The toys in a claw crane lie on this floor, and won toys drop through it.

- Datum: middle of the cabinet; x right, y back, mm.
- It lies in a well 782 x 672 mm and 25 mm deep, on a ledge 20 mm wide all round.
- Two more supports at the same level: x -88 to -72 (from y -314 to 128), and y 130 to 148 across the well.
- Pilot holes for 3.5 mm sheet-metal screws wait in the ledges at (±379, -10), (±379, 290) and (0, ±324).
- The chute below has walls at x -372 and -88. The front ledge ends at y -316.
- Two upright guards beside the opening are screwed down at (-54, -272), (-54, -72), (-334, 30) and (-134, 30), with 3.5 mm sheet-metal screws.
- Load: 80 N of toys, spread. Toys are up to 300 mm long.
- Needed: 300 a year.

With support on all sides and two bars below, a flat sheet is enough. The largest free field is about 445 mm square. Under 80 N spread over the deck (about 190 Pa), 1 mm steel sags about 1.5 mm there, which toys hide. So it is DC01, laser-cut without a single bend, and powder-coated.

- The outline is 779 x 669 mm, which leaves 1.5 mm all round for the welded well's tolerance and the coat.
- The opening is 282 x 320 mm with R5 corners. Its long side passes a 300 mm toy.
- The opening's side edges stand 1 mm inside the chute's walls, so a toy cannot land on a wall's top edge.
- Six 4.5 mm holes clear the screws into the ledges.
- Four 2.7 mm holes let the guards' screws cut their own thread, so no nuts are needed underneath.

CAD program (build123d, mm):

```python
"""Deck."""

from build123d import *

Z = Vector(0, 0, 1)
BOTH = (-1, 1)
CLEAR = {3: 3.4, 4: 4.5, 5: 5.5, 6: 6.6}  # clearance holes
PILOT = 2.7  # for 3.5 sheet metal screws
WIDTH = 850
DEPTH = 900
CONSOLE_DEPTH = 160
HW, HD = WIDTH / 2, (DEPTH - CONSOLE_DEPTH) / 2
T = 1
SILL, LEDGE, DECK_Z = 34, 20, 790
INNER_X, INNER_Y = HW - SILL, HD - SILL
DECK_SCREWS = [(s * (INNER_X - 12), y) for s in BOTH for y in (-10, 290)] + [(0, s * (INNER_Y - 12)) for s in BOTH]
CHUTE_LEFT = -372
CHUTE_RIGHT = -88
MOUTH_FRONT, MOUTH_BACK = LEDGE - INNER_Y, 4
GUARD_HOLES = (-100, 100)
GUARDS = [Pos(-74, -172, DECK_Z + T) * Rot(Z=-90), Pos(-234, MOUTH_BACK + 6, DECK_Z + T)]
GUARD_FOOT = 20


def on(point, way, x=None):
    """A place at a point, with its z along way."""
    return Location(Plane(origin=point, z_dir=way, x_dir=x))


def spot(place, *point):
    return (place * Pos(*point)).position


def at_z(z, points):
    return [(x, y, z) for x, y in points]


def pierce(points, d, way, depth=8):
    """Round holes, centred on the points."""
    with Locations(*[on(p, way) for p in points]):
        Cylinder(d / 2, depth, mode=Mode.SUBTRACT)


with BuildPart() as deck:
    with BuildSketch():
        RectangleRounded(2 * INNER_X - 3, 2 * INNER_Y - 3, 2)
        with Locations(((CHUTE_LEFT + CHUTE_RIGHT) / 2, (MOUTH_FRONT + MOUTH_BACK) / 2)):
            RectangleRounded(CHUTE_RIGHT - CHUTE_LEFT - 2, MOUTH_BACK - MOUTH_FRONT, 5, mode=Mode.SUBTRACT)
    extrude(amount=T)
    pierce(at_z(0, DECK_SCREWS), CLEAR[4], Z)
    pierce([spot(Pos(0, 0, -DECK_Z) * g, x, GUARD_FOOT, 0) for g in GUARDS for x in GUARD_HOLES], PILOT, Z)

result = deck.part
```
